A treadmill's magnetic brake has a curved steel shoe that swings a few degrees whenever the user changes the resistance. You design the pin it swings on.

The pin is carried by one end only, in a square tube of 20 mm with walls of 1.5. Datum: the inner face of the tube's far wall. An M6 x 10 screw comes through that wall from outside and reaches 6.9 mm past the datum. The near wall has a 9.3 mm hole, and its outer face is at 18.5 mm. The shoe's eye, 6.4 mm in bore and 28 long, lies between 22.5 and 50.5 mm. An E-clip DIN 6799 of size 5 keeps it on.

The shoe must swing freely without wobble, and the pin mustn't turn while the screw is tightened. Load: 50 N across, at the middle of the eye. Greased once; 20,000 a year.

The screw should clamp the pin to the far wall only; clamping across both walls would crush the tube. So a 9 mm body passes through the near wall with 0.3 mm of play and butts against the far one, where the screw draws it tight. The near wall just steadies it.

A hexagon, 10 mm across flats and 3 thick, takes a spanner. It stands 0.8 mm clear of the tube and is also the shoe's inner stop. Then comes a 6 mm journal, 28.4 mm long up to the clip's groove, which leaves the eye 0.2 mm at each side. The groove is standard, 5 x 0.75 mm.

50 N at 14 mm from the hexagon gives 33 MPa, so soft C10C will do. The steps fall away from the hexagon to both ends, which suits cold heading at this volume. Groove and thread follow, then zinc plating.

The model, in OpenSCAD:

```openscad
// Shoe pin. A body that is tapped M6, a hexagon for the spanner, a journal for the shoe's eye, and a groove for its clip.

$fn = 96;

WALL = 1.5;
DECK_Y = 245;
DECK_W = 20;
DECK_OUT = DECK_Y + DECK_W / 2;
SHOE_W = 28;
SHOE_Y = -217;
SHOE_PIN_D = 6;
SHOE_PIN_BODY = 9;
SHOE_PIN_FLATS = 10;
SHOE_PIN_HEX = 3;
SHOE_PIN_TAP = 11;
SHOE_PLAY = 0.2;
SHOE_CLIP_GROOVE = 5;  // E-clip DIN 6799 5
SHOE_CLIP_SLOT = 0.75;
SHOE_PIN_Y = WALL - DECK_OUT;
SHOE_PIN_SEAT = SHOE_Y - (SHOE_W / 2 + SHOE_PLAY) - SHOE_PIN_Y;
SHOE_PIN_CLIP = SHOE_Y + (SHOE_W / 2 + SHOE_PLAY) - SHOE_PIN_Y;
SHOE_PIN_L = SHOE_PIN_CLIP + 3;

r = SHOE_PIN_D / 2;
body = SHOE_PIN_BODY / 2;
groove = SHOE_CLIP_GROOVE / 2;
clip = SHOE_PIN_CLIP;
end = SHOE_PIN_L;

module pin() {
    rotate_extrude()
        polygon([
            [0, SHOE_PIN_TAP + 3],
            [2.5, SHOE_PIN_TAP + 1.5],
            [2.5, SHOE_PIN_TAP],
            [3, SHOE_PIN_TAP],
            [3, 0],
            [body - 0.4, 0],
            [body, 0.4],
            [body, SHOE_PIN_SEAT],
            [r, SHOE_PIN_SEAT],
            [r, clip],
            [groove, clip],
            [groove, clip + SHOE_CLIP_SLOT],
            [r, clip + SHOE_CLIP_SLOT],
            [r, end - 0.5],
            [r - 0.5, end],
            [0, end]
        ]);
}

module hexagon() {
    translate([0, 0, SHOE_PIN_SEAT])
        mirror([0, 0, 1])
            cylinder(h = SHOE_PIN_HEX, d = SHOE_PIN_FLATS / cos(30), $fn = 6);
}

union() {
    pin();
    hexagon();
}
```
